This bracket joins the left side of a 2U server to the rack post, and carries a pulling handle.

Distances are from the server's middle (x, outward), the post's front face (y, rearward) and the server's underside (z).

- Server wall: outer face x = 218.5, height 87 mm. Four flush M3 screws come from inside it at y = 14 and 34, z = 16 and 70.
- Rack: opening begins at x = 225; the bracket ends at x = 241.3. Its rear face lies flat on the post.
- Captive rack screw: its ferrule presses into a 6.4 mm hole at x = 232.55, z = 37.15.
- Handle: two thin M4 flat-head screws from behind, with heads 6.8 mm across, at x = 230, z = 47.5 and 80.5. Nothing may stand out towards the post.
- Pull on the handle: 250 N forward.
- Dry indoor air.
- 3,000 a year.

The pull acts beside the server's wall, so the bracket works in bending. An L of 2 mm galvanised steel does it, cut by laser and bent once on a brake.

The handle sits 10.6 mm out from the middle of the side leg. Counting only the 43 mm of height around the handle, the stress is 250 × 10.6 / (43 × 2² / 6) = 92 MPa, below the steel's 140 MPa yield.

The leg runs 42 mm back along the wall, past both pairs of screws. Its outer face is at x = 220.5, so it passes the rack opening with 4.5 mm to spare. It is tapped M3, which gives four threads and needs no nuts outside the wall.

The handle holes are countersunk to 6.8 mm from the rear, so the heads lie flush and the plate sits flat on the post. Holes are drilled, tapped, countersunk and reamed in a jig after bending.

The part in CadQuery (millimetres):

```python
"""Left ear."""

import cadquery as cq

HALF = 218.5
HEIGHT = 87
EAR_X, RACK_HOLE_X, RACK_HOLE_Z = 482.6 / 2, 465.1 / 2, HEIGHT / 2 - 6.35
EAR_T = 2
EAR_R = 2  # inside bend radius
FERRULE_HOLE = 6.4
COVER_W = 22.5
COVER_X = EAR_X - COVER_W / 2
HANDLE_Z = 64
HANDLE_HOLES = 33
SIDES = (-1, 1)

EAR_SEATS = [(y, z) for y in (14, 34) for z in (16, 70)]
HANDLE_SEATS = [(HANDLE_Z + k * HANDLE_HOLES / 2, -COVER_X) for k in SIDES]

# bent strip
ear = (
    cq.Workplane("XY")
    .polyline([
        (-HALF, 42),
        (-HALF, -EAR_T),
        (-EAR_X, -EAR_T),
        (-EAR_X, 0),
        (-HALF - EAR_T, 0),
        (-HALF - EAR_T, 42),
    ])
    .close()
    .extrude(HEIGHT)
)
ear = ear.edges(cq.selectors.NearestToPointSelector((-HALF - EAR_T, 0, HEIGHT / 2))).fillet(EAR_R)
ear = ear.edges(cq.selectors.NearestToPointSelector((-HALF, -EAR_T, HEIGHT / 2))).fillet(EAR_R + EAR_T)

side = cq.Workplane("YZ", origin=(-HALF, 0, 0))
rear = cq.Workplane("ZX")

ear = ear.copyWorkplane(side).pushPoints(EAR_SEATS).hole(3)  # tapped M3
ear = ear.copyWorkplane(rear).pushPoints([(RACK_HOLE_Z, -RACK_HOLE_X)]).hole(FERRULE_HOLE)
ear = ear.copyWorkplane(rear).pushPoints(HANDLE_SEATS).cskHole(4.2, 6.8, 90)

result = ear
```
